Two of these side plates form the lift arm of a seat tester, which carries a pivot at the seat's H-point and a column for the head ram. All sizes are from the pivot axis. The plate holds a 70 mm round hub on the axis. At the rear it joins an upright slide plate, 658 mm behind, which reaches from 166 mm below to 224 mm above. Between the side plates lie a deck, 308 to 658 mm behind with its top 84 mm up, and a cross wall at its front edge, 55 to 214 mm up. The pivot loads each side plate with up to 3 kN, and the column adds 1.9 kN m through the deck. The seat cushion may rise 30 mm above the axis between 190 and 350 mm rearward. We need 36 a year, for indoor machines.

The plate has to be shallow over the cushion and deep at the slide, so I cut its outline by laser from 12 mm S235 and weld it to its neighbours. Folding or machining would add nothing.

The rear edge uses the slide plate's full 390 mm. There the pivot's 3 kN × 658 mm = 2.0 kN m and the column's 1.9 kN m together give only about 13 MPa, even with the column's whole moment on one plate. The underside then arches over the cushion, and stays at least 38 mm above the axis between 190 and 350 mm. The top edge runs level at 224 mm and slopes down to the hub from 213 mm rearward.

Ahead of the deck the plate carries the pivot load alone. At the deck's front edge it is 178 mm deep, and the stress is 3,000 × 308 / (12 × 178² / 6) = 15 MPa. An arc of 35 mm radius wraps the hub over 100° for a long weld.

CAD program (CadQuery, mm):

```python
"""Arm plate."""

import math
import cadquery as cq


def ring(diameter, angles):
    return [(diameter / 2 * math.cos(math.radians(a)), diameter / 2 * math.sin(math.radians(a))) for a in angles]


RAIL_20_BLOCK_H = 30
SEAT = 2
TOWER_X = 2510
PLATE_20 = 20
PLATE_12 = 12
HIP_X = 1804
LIFT_FACE = TOWER_X + SEAT - RAIL_20_BLOCK_H - HIP_X
ARM_REAR = LIFT_FACE - PLATE_20
ARM_TOP = 224
ARM_LOW = -166
ARM_KNEE = 213
HUB_D = 70


def arm_nose():
    """Where the arm's upper and lower edges meet the hub."""
    return ring(HUB_D, (85, -15))


top, low = arm_nose()
hub_mid = ring(HUB_D, (35,))[0]
arm = (
    cq.Workplane("XY")
    .moveTo(*top)
    .lineTo(ARM_KNEE, ARM_TOP)
    .lineTo(ARM_REAR, ARM_TOP)
    .lineTo(ARM_REAR, ARM_LOW)
    .lineTo(500, -38)
    .threePointArc((350, 38), (185, 42))
    .lineTo(*low)
    .threePointArc(hub_mid, top)
    .close()
    .extrude(PLATE_12)
)

result = arm
```
